The cab floor of a model truck is two separate 1.5 mm decks with an open gap between them, and at the rear something must tie them together across it. From the middle, each deck runs from 63 mm out to an upturned lip whose bend begins at 139 mm. Posts under the decks take M4 screws at ±72 mm, 10.4 mm in from the decks' rear edge. Someone may lean on the middle of the tie with 50 N; ten are needed a year.

The tie spans 144 mm between the post screws. A flat strip 15 x 1.5 mm would see 1,800 / 5.6 = 320 MPa under a leaning hand, and bend for good. Stock angle, 15 x 15 x 1.5 mm, brings that to 1,800 / 85 = 21 MPa for one more leg of metal.

The flat leg lies on the decks, and the other stands up along their rear edge. It is 276 mm long and stops 1 mm short of the bends at the lips.

Two rivets on each side, at 93 and 127 mm, hold the decks square to the tie. The post screws pass through it as well, in 4.5 mm holes set 2.9 mm forward of the rivet line, so the load goes straight into the posts. The 6063-T6 angle is sawn, drilled in a jig and anodised.

The model, in FreeCAD:

```python
"""Rear angle. X points forward from the rivet line, 7.5 mm ahead of the decks' rear edge, Y runs across from the middle, and Z up from the top of the decks."""

import FreeCAD as App
import Part
from FreeCAD import Vector

PAIR = 222  # between the two axles of a pair
AXLE_X = {1: 160 + PAIR, 2: 160, 3: -151, 4: -151 - PAIR}
CLEAR = {3: 3.4, 4: 4.5, 5: 5.5, 6: 6.6}
RIVET_HOLE = 3.1
BUSH_L = 11.2
STRUT_X = 55.1
EYE_D = 10
POST_T = 12
SHEET_T = 1.5
POST_X = {axle: AXLE_X[axle] + way * STRUT_X + BUSH_L - EYE_D / 2 - 0.1 + POST_T / 2 for axle, way in ((1, 1), (2, -1))}
FLOOR_L = 353
POST_SPAN = POST_X[1] - POST_X[2]
POST_Y = 72
STRIP_W = 15
STRIP_HALF = 138
STRIP_RIVETS = (93, 127)


def drill(shape, holes):
    """Cuts a table of holes into the part being built."""
    return shape.cut([Part.makeCylinder(d / 2, depth, at, along) for at, along, d, depth in holes])


STRIP_X = (FLOOR_L - STRIP_W) / 2
STRIP_TABLE = [(STRIP_X, y, RIVET_HOLE) for y in STRIP_RIVETS] + [(POST_SPAN / 2, POST_Y, CLEAR[4])]
REAR_ANGLE_HOLES = [(Vector(STRIP_X - x, s * y, SHEET_T), Vector(0, 0, -1), d, SHEET_T + 1) for x, y, d in STRIP_TABLE for s in (1, -1)]


def angle_section(u, v, du, dv):
    """Stock angle 15 x 15 x 1.5 with its corner at (u, v) and its legs running along du and dv."""
    return [(u + du * a, v + dv * b) for a, b in ((0, 0), (STRIP_W, 0), (STRIP_W, SHEET_T), (SHEET_T, SHEET_T), (SHEET_T, STRIP_W), (0, STRIP_W))]


points = [Vector(x, -STRIP_HALF, z) for x, z in angle_section(-STRIP_W / 2, 0, 1, 1)]
section = Part.Face(Part.makePolygon(points + points[:1]))
angle = section.extrude(Vector(0, 2 * STRIP_HALF, 0))
angle = drill(angle, REAR_ANGLE_HOLES)

result = angle
Part.show(result)
```
